Please design the cap that closes a wound stator slot, so that no wire can drop through the opening toward the rotor or touch the tooth tips.

All radii are from the motor's axis. The stator's bore is 24 mm, and the slot opens into it through a gap 2 mm wide. From 25 mm outward the slot is lined with film 0.25 mm thick. Between the liner's legs there is 3.05 mm at 25 mm radius and 4.24 mm at 29.5 mm. The liner is open toward the bore and 64 mm long; the steel core is 60 mm. The cap is drawn in endwise together with the coils and is later fixed by varnish. The voltage is 277 V to the core. There are 24 slots in a motor and 5,000 motors a year.

A flat strip would leave a seam at each edge where a wire could reach steel. I therefore fold the cap to a U with its crown toward the bore and its legs pointing into the slot. The legs run to 29.5 mm radius and lie against the liner's inner faces for about 3 mm, so film overlaps film on both sides.

The crown is round and dips slightly into the 2 mm opening. Its top lies at 24.7 mm radius, still 0.7 mm back from the bore, and the space behind it stays free for copper.

Polyester film of 0.25 mm is enough, and it springs gently against the liner. A strip about 11 x 64 mm makes one piece. It matches the liner's length, so the cover continues 2 mm past each end of the core.

CAD program (build123d, mm):

```python
"""Slot wedge. A cap under the tooth tips, whose legs lap 3 inside the liner's."""

from math import copysign, cos, radians, sin, tan
from build123d import *

DIE_DRAFT = 2
CORE_LONG = 60
SLOTS = 24
TOOTH = 3
SLOT_CENTRE = 33.5
FILM = 0.25
WEDGE_CENTRE = 26.36
WEDGE_TO = 29.5
CUFF = 2


def polar(r, angle):
    return r * cos(radians(angle)), r * sin(radians(angle))


def lean(length, draft=DIE_DRAFT):
    return length * tan(radians(draft))


SLOT_SLOPE = 180 / SLOTS


def slot_radius(centre, inset):
    return centre * sin(radians(SLOT_SLOPE)) - TOOTH / 2 - inset


def slot(inset, start, centre=SLOT_CENTRE):
    """The slot on +x between parallel teeth, less an inset, from x = start to a round end about the centre."""
    r = slot_radius(centre, inset)
    x, y = polar(r, 90 + SLOT_SLOPE)
    x += centre
    half = y - lean(x - start, SLOT_SLOPE)
    with BuildSketch() as sketch:
        with BuildLine():
            Polyline((x, y), (start, half), (start, -half), (x, -y))
            ThreePointArc((x, -y), (centre + copysign(r, centre - start), 0), (x, y))
        make_face()
    return sketch.sketch


section = slot(FILM, WEDGE_TO, WEDGE_CENTRE) - slot(2 * FILM, WEDGE_TO + 1, WEDGE_CENTRE)
with BuildPart() as wedge:
    extrude(section, CORE_LONG / 2 + CUFF, both=True)

result = wedge.part
```
